- Purpose: end stop for the turning base of a robot. It is fixed in the base and met by a dog on the turret.
- Place: 247 mm from the turning axis. Heights are from the flat iron face in which it stands.
- Base: solid iron to 66 mm below the face.
- Dog: 40 mm wide; its lower edge passes 54 mm above the face, and the turret's underside 79 mm above it.
- The turret must turn ±170° from the opposite side before contact.
- Loads: 7,800 N m of drive torque without lasting harm. A runaway brings 1,750 J, which this piece must absorb so that base and turret survive. There is 55 mm of free room to either side of its centre.
- It is then replaced on site, from above.
- 400 a year, plus spares.

This piece has two duties: stay straight under the drive and bend in a crash. That calls for a soft, tough steel, so I use S355 and leave it unhardened.

The drive pushes with 7,800 / 0.247 = 31.6 kN at a 54 mm lever. Yield at about 345 MPa needs a diameter of 37 mm, and I take 38. Contact then comes at 180° - asin((20 + 19) / 247) = 171°, just past the range.

In a crash the section turns fully plastic at about 3.2 kN m. Absorbing 1,750 J takes 1,750 / 3,200 = 0.55 rad, or about 31°. The tip then reaches about 54 mm to the side, just within the free room.

The pin is 130 mm long: 56 mm in the socket and 74 mm above it, 5 mm short of the turret. It is a plain turned cylinder, held by retaining compound, so nothing on it needs indexing. An M12 thread in its top takes a puller, but the joint must first be heated to soften the compound: cold, its 6,700 mm² at about 10 MPa hold 67 kN, and an M12 screw of class 8.8 is good for 49 kN. Blackening only slows rust, so the part above the socket is kept oiled.

CAD program (CadQuery, mm):

```python
"""Stop pin, drawn about its own axis. Heights are from the robot's mounting face; the face in which the pin stands is at z = 160."""

import cadquery as cq


def spigot(d):
    """The diameter that slides into a pilot bore."""
    return d - (WIDE_PLAY if d > 200 else PLAY)


PLAY, WIDE_PLAY = 0.04, 0.06  # on the diameter of a pilot, and of one over 200; on this pin H7/h7 gives 0 to 0.05
PITCH = {3: 0.5, 4: 0.7, 5: 0.8, 6: 1, 8: 1.25, 10: 1.5, 12: 1.75, 16: 2, 20: 2.5}
STOP_PIN = dict(d=38, foot=104, top=234, thread=(12, 16))  # it stands on the floor of its socket, in a medium-strength retaining compound


def core_depth(d, depth):
    """How deep a tapped hole is drilled."""
    return depth + 3 * PITCH[d]


lead = 1
d, depth = STOP_PIN["thread"]

pin = (
    cq.Workplane("XY", origin=(0, 0, STOP_PIN["foot"]))
    .circle(spigot(STOP_PIN["d"]) / 2)
    .extrude(STOP_PIN["top"] - STOP_PIN["foot"])
    .faces("<Z or >Z")
    .edges()
    .chamfer(lead)
    .faces(">Z")
    .workplane(origin=(0, 0, STOP_PIN["top"]))
    .cboreHole(d - PITCH[d], d, depth, core_depth(d, depth))
)

result = pin
```
